- Second-last gear of a toy's wheel drive: it slows 4 to 1 at its input, and 4 to 1 again at its output.
- It turns on a fixed 1.5 mm steel pin between two bosses at Z ±3.6 mm; Z 0 is the box's middle.
- Input gear, 8.0 mm away: 8 teeth, module 0.4, 20°, shifted +0.4, from Z −3.45. From Z 1.35 up the same gear widens to a disc of 5.65 mm radius.
- Output wheel, 8.0 mm away on the other side: 32 teeth, same module, shifted −0.4, from Z −0.9 to 1.3. Its 2.0 mm steel axle runs on through the box.
- Tooth load at the output reaches 2.8 N when the motor stalls.
- Speed 1,000 rpm, both ways, greased.
- Yearly need: 100,000.

With 8.0 mm centres and module 0.4, 4 to 1 means 32 teeth for the input and 8 for the output, moulded together in nylon.

The large wheel has to pass the axle. Its tip radius is 6.7 mm, and 8.0 − 6.7 − 1.0 leaves 0.3 mm. It sits at the low end, from Z −3.3 to −1.3, which leaves 0.4 mm to the output wheel.

The small gear runs from there to Z 3.45. Its +0.4 shift reduces the undercut of 8 teeth, and the large wheel's −0.4 keeps the centres at 8.0 mm. Its 2.14 mm tip radius clears the neighbour's disc by 0.2 mm.

At stall, 2.8 N on 2.2 mm of shared width gives about 11 MPa at the tooth root, which nylon carries. A 3.4 mm hub on the large wheel's side takes the end thrust, with 0.15 mm of play at each end. The bore is 1.6 mm.

The part in CadQuery (millimetres):

```python
"""Middle gear."""

import math
import cadquery as cq

PIN_D = 1.5
PIN_BORE = PIN_D + 0.1
MODULE = 0.4
PINION = 8
SPUR = 32
SHIFT = 0.4
BACKLASH = 0.08
SPUR_RISE = 25
CROWN_RISE = 20
GEAR_HALF = 3.45


def polar(radius, angle):
    return radius * math.cos(math.radians(angle)), radius * math.sin(math.radians(angle))


def tooth_half(teeth, shift, r):
    """Half the angle that an involute tooth fills at this radius, in radians, without backlash."""
    pitch, angle = MODULE * teeth / 2, math.radians(20)
    roll = math.acos(min(pitch * math.cos(angle) / r, 1))
    return MODULE * (math.pi / 2 + 2 * shift * math.tan(angle)) / (2 * pitch) + math.tan(angle) - angle - math.tan(roll) + roll


def toothed(z, teeth, shift, addendum, dedendum, backlash):
    """An involute wheel's outline at height z, a tooth on +X."""
    pitch = MODULE * teeth / 2
    base, root, tip = pitch * math.cos(math.radians(20)), pitch + MODULE * (shift - dedendum), pitch + MODULE * (shift + addendum)
    low = max(base, root + 0.05)
    flank = [(r, math.degrees(tooth_half(teeth, shift, r) - backlash / (2 * pitch))) for r in (low, (low + tip) / 2, tip)]
    foot = flank[0][1]
    outline = cq.Workplane("XY", origin=(0, 0, z)).moveTo(*polar(root, -foot))
    for k in range(teeth):
        middle = 360 * k / teeth
        rise, fall = ([polar(r, middle + way * a) for r, a in flank] for way in (-1, 1))
        if k > 0:
            outline = outline.lineTo(*polar(root, middle - foot))
        outline = (
            outline.lineTo(*rise[0])
            .threePointArc(rise[1], rise[2])
            .lineTo(*fall[2])
            .threePointArc(fall[1], fall[0])
            .lineTo(*polar(root, middle + foot))
        )
    return outline.close()


def pinion_teeth(z0, z1):
    return toothed(z0, PINION, SHIFT, 0.95, 1.4, 0).extrude(z1 - z0)


def spur_teeth(z0, z1):
    return toothed(z0, SPUR, -SHIFT, 1.15, 1.25, BACKLASH).extrude(z1 - z0)


spur = spur_teeth(-GEAR_HALF + 0.15, -1.3).rotate((0, 0, 0), (0, 0, 1), 180 - CROWN_RISE + 180 / SPUR)
collar = cq.Workplane("XY", origin=(0, 0, -GEAR_HALF)).circle(3.4 / 2).extrude(GEAR_HALF - 2)
pinion = pinion_teeth(-1.4, GEAR_HALF).rotate((0, 0, 0), (0, 0, 1), -SPUR_RISE)
bore = cq.Workplane("XY").circle(PIN_BORE / 2).extrude(10, both=True)

result = spur.union(collar).union(pinion).cut(bore)
```
